Technicians draw a rack server forward by two of these, one on each front corner.

- Mounts on the front of a flat steel ear, 2 mm thick. M4 x 8 countersunk screws come from behind through two holes, 64 mm apart on a vertical line.
- An M6 rack screw sits 8.5 mm to one side of that line and 9.8 mm inside each hole's height. Its 12 mm head must clear the part, and a 6 mm screwdriver must reach it straight from the front.
- Pull: 100 N at the middle, straight forward.
- Room for fingers: at least 25 mm deep and 45 mm long.
- It may stand out 48 mm from the ear and be 86 mm high overall.
- Indoor use, bare hands, black.
- 6,000 a year.

The screwdriver decides how thick this can be. Its axis runs 8.5 mm beside the grip and it needs 3 mm of that, so the grip's radius must stay under 5.5 mm. A 12 mm rod would block it; 10 mm passes. Strength isn't the limit: 100 N over 64 mm gives at most 1,600 Nmm, or 16 MPa in a 10 mm rod.

So it is a plain U of mild steel rod, S235, bent twice. The bends' middle line has a radius of 15 mm, one and a half diameters. The grip's axis stands 33 mm from the ear, which leaves 28 mm behind it for fingers and 54 mm between the legs.

Each leg keeps 18 mm straight, enough for an M4 thread 8 mm deep. The screws reach 6 mm into it. Drilling and tapping the rod itself avoids welded feet. Black powder finishes it, with the threads masked.

CAD program (FreeCAD, mm):

```python
"""Handle. Origin: on the ear, between the two feet."""

import math

import FreeCAD as App
import Part
from FreeCAD import Vector

M4 = 4
SIDES = (-1, 1)
HANDLE_SPAN = 64
HANDLE_D = 10
HANDLE_REACH = 33
HANDLE_R = 15
HANDLE_THREAD, HANDLE_DRILL = 8, (3.3, 10.5)

Y = Vector(0, 1, 0)

z = HANDLE_SPAN / 2
feet = [Vector(0, 0, s * z) for s in SIDES]

bend_y = HANDLE_REACH - HANDLE_R
bend_z = z - HANDLE_R
mid = HANDLE_R * math.sqrt(0.5)

p1 = Vector(0, bend_y, -z)
p2 = Vector(0, HANDLE_REACH, -bend_z)
p3 = Vector(0, HANDLE_REACH, bend_z)
p4 = Vector(0, bend_y, z)

path = Part.Wire([
    Part.LineSegment(feet[0], p1).toShape(),
    Part.Arc(p1, Vector(0, bend_y + mid, -bend_z - mid), p2).toShape(),
    Part.LineSegment(p2, p3).toShape(),
    Part.Arc(p3, Vector(0, bend_y + mid, bend_z + mid), p4).toShape(),
    Part.LineSegment(p4, feet[1]).toShape(),
])

profile = Part.Wire(Part.makeCircle(HANDLE_D / 2, feet[0], Y))
handle = path.makePipeShell([profile], True, False)

for foot in feet:
    thread = Part.makeCylinder(M4 / 2, HANDLE_THREAD, foot, Y)
    drill = Part.makeCylinder(HANDLE_DRILL[0] / 2, HANDLE_DRILL[1] - 1, foot, Y)
    handle = handle.cut(thread.fuse(drill))

result = handle
Part.show(result)
```
